- Stiffens the upper corners of a welded portal frame against sideways shaking.
- Datum: the point where the line of the post's outer face meets the underside of the roof beam.
- Upper end: on the beam's underside, centred 507 inward. The beam is 80 wide.
- Lower end: flush with the post's outer face, centred 507 down. A side sheet covers this end.
- The brace lies against the inner face of the post, which is 80 wide and flush with one side of the beam.
- Load: up to 1.8 kN along its length, either way, when both robot shoulders push at peak torque.
- Four per cell, one in each corner of the front and rear frames, left and right: 480 a year.
- The finished frame goes through a paint oven.

Equal runs of 507 put the brace at 45°, so both ends take the same mitre and one saw setting cuts them. The centre line is 717 long.

S235 box tube, 70 x 70 x 3, carries 1.8 kN at little more than 2 MPa. Its size comes from the joint: against the post and under an 80 mm beam, a 70 mm tube leaves a 10 mm step on the open side for a weld.

Welding closes both ends, and trapped air would swell in the paint oven. A 6 mm vent therefore goes straight through both side walls, 68 along the centre line from the lower end. It is drilled before the brace is welded in. The post covers one of the two openings and the other stays free. Because the hole goes right through, the same piece fits all four corners and there are no left and right versions to mix up.

CAD program (CadQuery, mm):

```python
"""Knee brace.

The origin is the middle of the lower end, 507 below the brief's datum. z runs up the centre line, and x points to the datum's side.
"""

from math import sqrt
import cadquery as cq

WALL = 3
TUBE_R = 5
BRACE, BRACE_RUN = 70, 507
VENT, VENT_AT = 6, 68  # diameter, and distance from the lower end along the centre line


def bar(width, r):
    """A square bar with rounded corners, long enough to be mitred at both ends."""
    return (
        cq.Workplane("XY", origin=(0, 0, -BRACE))
        .rect(width, width)
        .extrude(BRACE_L + 2 * BRACE)
        .edges("|Z")
        .fillet(r)
    )


BRACE_L = round(BRACE_RUN * sqrt(2))

# The side view between the two 45 degree mitres, wider than the tube
mitres = (
    cq.Workplane("XZ")
    .polyline([(-BRACE, -BRACE), (BRACE, BRACE), (BRACE, BRACE_L - BRACE), (-BRACE, BRACE_L + BRACE)])
    .close()
    .extrude(BRACE, both=True)
)

brace = bar(BRACE, TUBE_R).cut(bar(BRACE - 2 * WALL, TUBE_R - WALL)).intersect(mitres)

# The vent, through both side walls; drilled before welding
vent = cq.Workplane("XZ").center(0, VENT_AT).circle(VENT / 2).extrude(BRACE, both=True)

result = brace.cut(vent)
```
